A sheet-steel control console hangs on the rear wall of a demolition robot. Its open face needs a stiff, flat rim that is welded inside it and pulls it against a gasket.

Inside, the console is 212 mm wide and runs from height 300 to 540. Four M10x25 bolts come from within the machine, through the 12 mm wall and 1.6 mm of squeezed gasket, at 94 mm either side of centre and heights 335 and 485. Wall and gasket end at height 520. Cables cross at height 440, out to 68 mm from centre; an earth lug sits at height 345, 50 mm off centre. The console needs its own M8 earth stud.

A snagged mains cable can pull with 500 N, backward and down, at height 788 and 412 mm behind the rim's front face. Wet, dusty site. Make 40 a year.

The bolts are driven from inside the machine, where nobody can hold a nut in the closed console, so the rim carries the threads. After wall and gasket, an M10x25 bolt has 11.4 mm left. A 10 mm plate gives it a full 10 mm of thread.

At worst the cable's 500 N has a lever of 640 mm about the rim's lower edge: 320 N m. The upper bolts, 184.5 mm above that edge, share 1.7 kN, which is light for M10.

S355 plate is laser-cut to fit inside the console for welding, then drilled and tapped in a jig. At the full 212 × 240 mm it would have no play in the console and could jam in the folded box, so it measures 211 × 239 mm, which leaves 0.5 mm all round for the weld to bridge. The opening is 164 × 180 mm, from height 320 to 500, so cables and lug pass freely and the seal keeps 20 mm below the wall's top. At each side, the cut plate has 23.5 mm for bolts and seal. The M8 earth thread sits in one side at height 410, between the bolts.

CAD program (CadQuery, mm):

```python
"""Console frame, drawn lying flat: x runs across, y is the height, and z runs back from the front face."""

import cadquery as cq

SPINE_Y = 112
CONSOLE = [(0, 545), (82, 545), (132, 495), (132, 295), (0, 295)]  # back from the rear wall, and up
CONSOLE_T, CONSOLE_SIDE, CONSOLE_BOLTS = 5, 6, [(y, z) for y in (-94, 94) for z in (335, 485)]
FRAME_T = 10
FRAME_PLAY = 0.5  # all round, to go into the folded console; the weld bridges it
FRAME_OPENING = (-82, 82, 320, 500, 12)
CONSOLE_EARTH = (94, 410)


def rect(x0, x1, y0, y1, r=0):
    """A plate of the frame's thickness between the given sides, with its corners rounded to r."""
    plate = (
        cq.Workplane("XY")
        .center((x0 + x1) / 2, (y0 + y1) / 2)
        .rect(x1 - x0, y1 - y0)
        .extrude(FRAME_T)
    )
    return plate.edges("|Z").fillet(r) if r else plate


def holes(spots, d):
    return cq.Workplane("XY").pushPoints(spots).circle(d / 2).extrude(FRAME_T)


inner = SPINE_Y - CONSOLE_SIDE - FRAME_PLAY
result = (
    rect(-inner, inner, CONSOLE[4][1] + CONSOLE_T + FRAME_PLAY, CONSOLE[0][1] - CONSOLE_T - FRAME_PLAY)
    .cut(rect(*FRAME_OPENING))
    .cut(holes(CONSOLE_BOLTS, 10))
    .cut(holes([CONSOLE_EARTH], 8))
)
```
